Design the spinning outer part of a drone motor, which carries the magnets and drives the propeller. Take the top of the upper bearing's inner ring, 10.6 mm across, as height zero. An 8 mm shaft stands through it, thickened to 8.03 mm from +0.5 mm up, with a 10 mm head whose underside is at +8 mm. The magnet ring is 65.94 mm across, 10 mm high and 45 g, with its top at -4 mm; fixed coils reach up to -1 mm and out to 28.6 mm radius, a fixed ring below ends at -17 mm, and the fixed bearing tube, 21 mm across, ends at zero. The propeller's hub sits on top, held by two M3 screws 24 mm apart. It turns at up to 4,900 rpm with 1.3 N m and 42 N of lift, in falling spray, and must itself move cooling air through the coils and back down past the magnets. Yearly need: 40,000.

Air, magnets and propeller all meet in this piece, so it is die-cast in aluminium A380 with its fan in one. The magnet seat and shaft bore are then cut in one chucking, which keeps them concentric, and the bell is balanced with magnets and shaft in place.

The top is closed, so spray can't fall into the coils. Under it, six radial vanes, 2 mm thick, reach 4 mm down from the 2 mm roof and clear the coils by 3 mm.

The magnets pull outward with 0.045 x 0.032 x 513² = 379 N in all. That is 60 N of hoop tension, or about 5 MPa in a wall of at least 1.3 mm. A shoulder sets the magnets' height.

The 8 mm bore grips the shaft by 0.03 mm and its boss rests on the bearing's inner ring. Lift pushes the bell up against the shaft's head, so the press fit doesn't carry it. Two bosses under the roof give the hub's screws 7 mm of thread. The rim stops 1 mm above the fixed ring.

The model, in CadQuery:

```python
"""Motor bell. The top of the upper bearing's inner ring, the brief's height zero, lies at z = 38."""

import math
import cadquery as cq

SHAFT_D = 8
BEARING_W = 5
BEARING_Z = (12, 33)
STATOR_Z = (24, 34)
BELL_R, BELL_Z, MAGNET_D, MAGNET_Z = 34.5, (22, 46), 66, STATOR_Z
HUB_SCREW_X = 12


def slope(degrees):
    return math.tan(math.radians(degrees))


def turned(profile):
    """Revolves (radius, height) points about z; a third number rounds that corner."""
    points = [point[:2] for point in profile]
    section = cq.Sketch().polygon([*points, points[0]])
    for r, z, *rounding in profile:
        if rounding:
            corner = cq.selectors.NearestToPointSelector((r, z, 0))
            section = section.reset().vertices(corner).fillet(rounding[0])
    return cq.Workplane("XZ").placeSketch(section.reset()).revolve(360, (0, 0, 0), (0, 1, 0))


TUBE_TOP = BEARING_Z[1] + BEARING_W

low, top = BELL_Z
under = top - 2
bell = turned([(MAGNET_D / 2, low), (BELL_R, low), (BELL_R, low + 2.8), (BELL_R - 0.3, 39), (BELL_R - 1, 39.7), (BELL_R - 1.1, 43), (BELL_R - 4, top, 2), (SHAFT_D / 2, top), (SHAFT_D / 2, TUBE_TOP),
               (5.3, TUBE_TOP), (6.6, TUBE_TOP + 1), (6.9, under, 1), (BELL_R - 4.8, under, 1), (BELL_R - 2.8, 42, 1), (MAGNET_D / 2 - 0.9, MAGNET_Z[1]), (MAGNET_D / 2, MAGNET_Z[1])])

# centrifugal fan
vane_h = 4.5
narrowing = 2 * vane_h * slope(4)
vane = (
    cq.Workplane("XY", origin=(17.5, 0, under - 4))
    .rect(23 - narrowing, 2 - narrowing)
    .workplane(offset=vane_h)
    .rect(23, 2)
    .loft(combine=False)
)
for i in range(6):
    bell = bell.union(vane.rotate((0, 0, 0), (0, 0, 1), i * 60))

boss_h = under + 0.5 - (TUBE_TOP + 1)
for side in (1, -1):
    boss = cq.Solid.makeCone(
        7.6 / 2 - boss_h * slope(4), 7.6 / 2, boss_h, cq.Vector(side * HUB_SCREW_X, 0, TUBE_TOP + 1)
    )
    bell = bell.union(cq.Workplane(obj=boss))

screw_holes = (
    cq.Workplane("XY", origin=(0, 0, TUBE_TOP))
    .pushPoints([(HUB_SCREW_X, 0), (-HUB_SCREW_X, 0)])
    .circle(3 / 2)
    .extrude(top - TUBE_TOP)
)

result = bell.cut(screw_holes)
```
